Under a breaker's moulded handle, a rocking frame carries the hand's force to the springs. Datum: its pivot axis and mid-plane (x across, y toward ON, z toward the handle, mm, handle upright).
- Pivots: fixed Ø5 studs, from x ±13.3 to ±15.1, on side plates whose outer faces are at ±13.3.
- Spring pin Ø3 x 30 at y 0, z 37.5; two springs pull it down toward the pivot side with up to 132 N in all.
- Reset pin Ø3 x 30 at y −11, z 28.5. Both pins must be held firmly; they strike the side plates at the ends of travel.
- The handle's saddle, 12.2 long in y, rests at z 43 with a Ø4 peg on the centre line.
- Swing 31°; case walls at x ±15.5.
- Someone may push 80 N at z 63 against either stop.
- 60,000 a year. It is fitted last, after the side plates are riveted.

Since the springs always pull toward the studs, the legs can end in open forks. The yoke then drops over a finished frame and needs no rivets. The forks are 5.15 wide; 66 N on 5 x 1.5 is only 9 MPa.

It is a U in 1.5 mm DC01 from a progressive die, zinc plated. Outside it measures 30, which leaves about 0.5 at the case walls; inside, 27 leaves 0.2 beside each side plate. The legs are 12 wide, to suit the saddle. The bridge's top is at z 43, with a 4.2 hole for the peg.

Each leg has a lobe toward the reset pin, with at least 2.5 of steel round the hole. The pin holes are drilled and reamed to 2.97 after bending, so that they line up across the U and grip the pins. The stop loads enter the pins close beside the legs, so they add little bending to that of the springs.

The model, in OpenSCAD:

```openscad
// Handle yoke.

$fn = 96;

eps = 0.01;

SHEET = 1.5;
BEND_R = 1;
PLAY = 0.15;
PRESS = 0.03;
PIN_D = 3;
STUD_D = 5;
PRESS_HOLE = PIN_D - PRESS;
YOKE_W = 30;
YOKE_LEG = 12;
// on the yoke
SPRING_PIN = [0, 37.5];
RESET_PIN = [-11, 28.5];
BRIDGE = 43;
PEG_D = 4;

drilled = true;

x = (YOKE_W - SHEET) / 2;
half = YOKE_LEG / 2;
bend = BRIDGE - 4;
points = [
    [-half, -3.5], [half, -3.5], [half, bend + 1.2], [-half, bend + 1.2], [-half, 35],
    RESET_PIN + [-4, 3.5], RESET_PIN + [-4, -3], [-half, 17]
];

module rod(d, z0, z1) {
    translate([0, 0, z0]) cylinder(d = d, h = z1 - z0);
}

module cross_holes(d, centres, length) {
    for (centre = centres)
        translate([0, centre[0], centre[1]])
            rotate([0, 90, 0]) cylinder(d = d, h = length, center = true);
}

// Extrudes a side view, drawn in y and z, to both sides of x = 0.
module across(width) {
    rotate([90, 0, 90]) linear_extrude(width, center = true) children();
}

// A side view with rounded corners.
module outline(points, corner) {
    offset(r = -corner) offset(delta = corner)
        offset(r = corner) offset(delta = -corner)
            polygon(points);
}

// An upright rectangle with its two top corners rounded.
module arch(width, bottom, top, radius) {
    intersection() {
        translate([-width / 2, bottom]) square([width, top - bottom]);
        hull() {
            translate([-width / 2, bottom - radius]) square([width, top - bottom]);
            for (side = [-1, 1])
                translate([side * (width / 2 - radius), top - radius]) circle(radius);
        }
    }
}

// The section of the bridge, a strip with square bends.
module bent() {
    difference() {
        arch(YOKE_W, bend, BRIDGE, BEND_R + SHEET);
        arch(YOKE_W - 2 * SHEET, bend - eps, BRIDGE - SHEET, BEND_R);
    }
}

module yoke() {
    difference() {
        union() {
            rotate([90, 0, 0]) linear_extrude(YOKE_LEG, center = true) bent();
            for (side = [-1, 1])
                translate([side * x, 0, 0]) across(SHEET) outline(points, 1);
        }
        // forks, which the main springs hold on the studs
        across(2 * YOKE_W) hull()
            for (z = [-10, 0])
                translate([0, z]) circle(d = STUD_D + PLAY);
        rod(PEG_D + 0.2, bend, BRIDGE + eps);
        if (drilled)
            cross_holes(PRESS_HOLE, [SPRING_PIN, RESET_PIN], 2 * YOKE_W);
    }
}

yoke();
```
